A driven wheel on our robot slides up and down two vertical rods, and this bracket holds the rods' lower ends. Take the mounting plane as z = 0 and the point midway between the rods as centre, with y fore and aft.

The rods stand at y = ±45. Their shoulders rest at z = −59, with 8.98 mm spigots 3.5 mm long below, each drawn down by an M6 screw. Four M6 screws at x = ±13, y = ±87.5 fix the bracket upward, and 5 mm dowels at x = 0, y = ±87.5 must set the wheel's direction.

A carriage 125 mm long moves between the rods' ends. The wheel begins 30 mm outboard of the rods, and the floor is at z = −96; keep 25 mm clear of it. The rod ends push with up to 190 N sideways and 160 N fore and aft. 2,000 a year, exposed to floor dirt.

A hanging top-hat does this in one piece: two flanges to bolt up, two legs and a floor for the rods. It is laser-cut from 4 mm S235, folded and painted. A welded bracket would need a fixture and could pull the rod holes out of place.

The hat is 144 mm long outside and 136 mm inside, leaving 5.5 mm at each end of the carriage. It is 63 mm deep, so it hangs 33 mm above the floor, and 50 mm wide, 5 mm short of the wheel. The 160 N fore-and-aft load is the one that bends the legs the weak way: 80 × 59 / 2 = 2.4 N m on 133 mm³, or 18 MPa.

The 9 mm rod holes and the 5.03 mm dowel hole are reamed after folding, since bending would shift them. They are plugged before painting, as the spigots have only 0.02 mm of play and the dowel 0.03 mm. One dowel has a 5.03 mm hole and the other a slot 7 mm long and 5.2 mm wide, plugged too, as paint 0.1 mm thick on each side would fill its 0.2 mm of play. The slot forgives the folded length but limits turning to about 0.04 degrees either way. The screw holes are 7 mm, so the dowels do the locating.

CAD program (FreeCAD, mm):

```python
"""Suspension cradle, drawn upside down: its flanges stand on the mounting plane, z = 0, and z points down to the ground."""

import math

import FreeCAD as App
import Part
from FreeCAD import Vector

CLEAR = {3: 3.4, 4: 4.5, 5: 5.5, 6: 6.6}  # ISO 273 medium clearance holes


def four(x, y):
    return [(x, -y), (x, y), (-x, y), (-x, -y)]


BASE_Z = 100
HAT_W, HAT_L, HAT_T, HAT_LOW = 50, 144, 4, 33  # the cradle's corners have the brake's radius
HAT_FLANGE, HAT_HOLE_Y = 25, 87.5
HAT_HOLES = four(13, HAT_HOLE_Y)
DOWEL_HOLE = 5.03
DOWEL_SLOT = (7, 5.2)
HAT_Z = BASE_Z - HAT_T  # the mounting plane's height above the ground
CRADLE_H = HAT_Z - HAT_LOW
ROD_Y = 45
ROD_HOLE = 9


def folded(t, one, other, inner):
    """Section of folded sheet from the corners of its two faces; the inner corners take the radius t."""
    outline = [*one, *reversed(other)]
    ends = (one[0], one[-1], other[0], other[-1])
    edges = []
    start = Vector(0, *outline[-1])
    for i, corner in enumerate(outline):
        point = Vector(0, *corner)
        if corner in ends:
            edges.append(Part.LineSegment(start, point).toShape())
            start = point
            continue
        r = t if corner in inner else 2 * t
        back = (Vector(0, *outline[i - 1]) - point).normalize() * r
        ahead = (Vector(0, *outline[i + 1]) - point).normalize() * r
        middle = point + (back + ahead) * (1 - math.sqrt(0.5))  # all the bends are square
        edges.append(Part.LineSegment(start, point + back).toShape())
        edges.append(Part.Arc(point + back, middle, point + ahead).toShape())
        start = point + ahead
    return Part.Face(Part.Wire(edges))


def hat_section(width, height, foot, t):
    """Top-hat section that stands on its feet."""
    w = width / 2
    over = [(w + foot, t), (w, t), (w, height), (-w, height), (-w, t), (-w - foot, t)]
    under = [(w + foot, 0), (w - t, 0), (w - t, height - t), (t - w, height - t), (t - w, 0), (-w - foot, 0)]
    return folded(t, over, under, [over[1], over[4], under[2], under[3]])


def slot(x, y, length, width, height):
    """Round-ended slot along y that stands on z = 0."""
    r = width / 2
    s = length / 2 - r
    a, b = Vector(x + r, y - s, 0), Vector(x + r, y + s, 0)
    c, d = Vector(x - r, y + s, 0), Vector(x - r, y - s, 0)
    wire = Part.Wire([
        Part.LineSegment(a, b).toShape(),
        Part.Arc(b, Vector(x, y + s + r, 0), c).toShape(),
        Part.LineSegment(c, d).toShape(),
        Part.Arc(d, Vector(x, y - s - r, 0), a).toShape(),
    ])
    return Part.Face(wire).extrude(Vector(0, 0, height))


HAT_REAMED = [([(0, -ROD_Y), (0, ROD_Y)], ROD_HOLE), ([(0, -HAT_HOLE_Y)], DOWEL_HOLE)]


def suspension_bracket(high):
    section = hat_section(HAT_L, high, HAT_FLANGE, HAT_T)
    bracket = section.translated(Vector(-HAT_W / 2, 0, 0)).extrude(Vector(HAT_W, 0, 0))
    cuts = []
    for points, d in ((HAT_HOLES, CLEAR[6] + 0.4), *HAT_REAMED):
        for x, y in points:
            cuts.append(Part.makeCylinder(d / 2, high + 2, Vector(x, y, -1)))
    cuts.append(slot(0, HAT_HOLE_Y, *DOWEL_SLOT, HAT_T))
    return bracket.cut(cuts)


result = suspension_bracket(CRADLE_H)
Part.show(result)
```
